One bevelled corner of a quadcopter's frame, where an arm passes out, needs a removable cover that also holds a status lamp. Measured from the arm's axis, which lies midway between two plates 56 mm apart, the opening runs 22.5 mm to one side and 96 mm to the other. The arm wears a sleeve 35 mm wide there, round above its axis and straight-sided below, and the cover must come down over it from above, before the upper plate is on. A post stands 55 mm along the longer side, with M3 threads 14 mm above and below the axis. The lamp has an 8 mm body with an 11 mm rim. The cover carries no load beyond its own vibration, but keeps spray from live 48 V leads; 60 are needed a year.

Nothing but spray and vibration acts on this cover, so I use 1.5 mm phenolic laminate: it insulates near the 48 V leads and weighs about half as much as aluminium of that thickness. The part is flat, so a CNC router cuts it complete, with no special tool for 60 a year; a laser would char the edges, and char conducts.

It is 116.4 × 55.6 mm, which leaves 0.2 mm to each plate. A slot 35.6 mm wide, open at the bottom and round at the top, lets it drop over the sleeve with 0.3 mm all round. A bridge 10 mm high remains above the sleeve, and a strip 3.6 mm wide on the short side.

Two 3.4 mm holes, 28 mm apart, take the post's screws and stop the panel from turning. The lamp's 8.1 mm hole lies 84 mm along and 16 mm up, beyond the post, with about 7 mm of laminate to the nearest edge.

CAD program (build123d, mm):

```python
"""Lamp panel."""

from build123d import *

FRAME_GAP = 56
PANEL_T = 1.5
PANEL_H = FRAME_GAP - 0.4
CHEEK_SPAN = (-21.4, 95)
CHEEK_POSTS = (55,)
PANEL_SCREW_Z = (-14, 14)
LAMP_AT, LAMP_HOLE = (84, 16), 8.1
MOUNT_D = 35
Z = Vector(0, 0, 1)
CUT = Mode.SUBTRACT


def boss(d, at, way, length, mode=Mode.ADD):
    add(Solid.make_cylinder(d / 2, length, Plane(origin=at, z_dir=way)), mode=mode)


def hole(d, at, way, depth, lead=0.0):
    """A round hole, with a lead-in chamfer at its mouth."""
    boss(d, at, way, depth, CUT)
    if lead:
        add(Solid.make_cone(d / 2 + lead, d / 2, lead, Plane(origin=at, z_dir=way)), mode=CUT)


def panel_sketch(span, posts):
    with BuildSketch() as panel:
        with Locations(((span[0] + span[1]) / 2, 0)):
            Rectangle(span[1] - span[0], PANEL_H)
        with Locations(*[(x, z) for x in posts for z in PANEL_SCREW_Z]):
            Circle(1.7, mode=CUT)
    return panel.sketch


def make_cheek_panel():
    with BuildPart() as part:
        with BuildSketch():
            add(panel_sketch(CHEEK_SPAN, CHEEK_POSTS))
            with Locations((0, -FRAME_GAP / 2)):
                SlotCenterToCenter(FRAME_GAP, MOUNT_D + 0.6, rotation=90, mode=CUT)
        extrude(amount=PANEL_T)
    return part.part


with BuildPart() as part:
    add(make_cheek_panel())
    hole(LAMP_HOLE, (*LAMP_AT, 0), Z, PANEL_T)

result = part.part
```
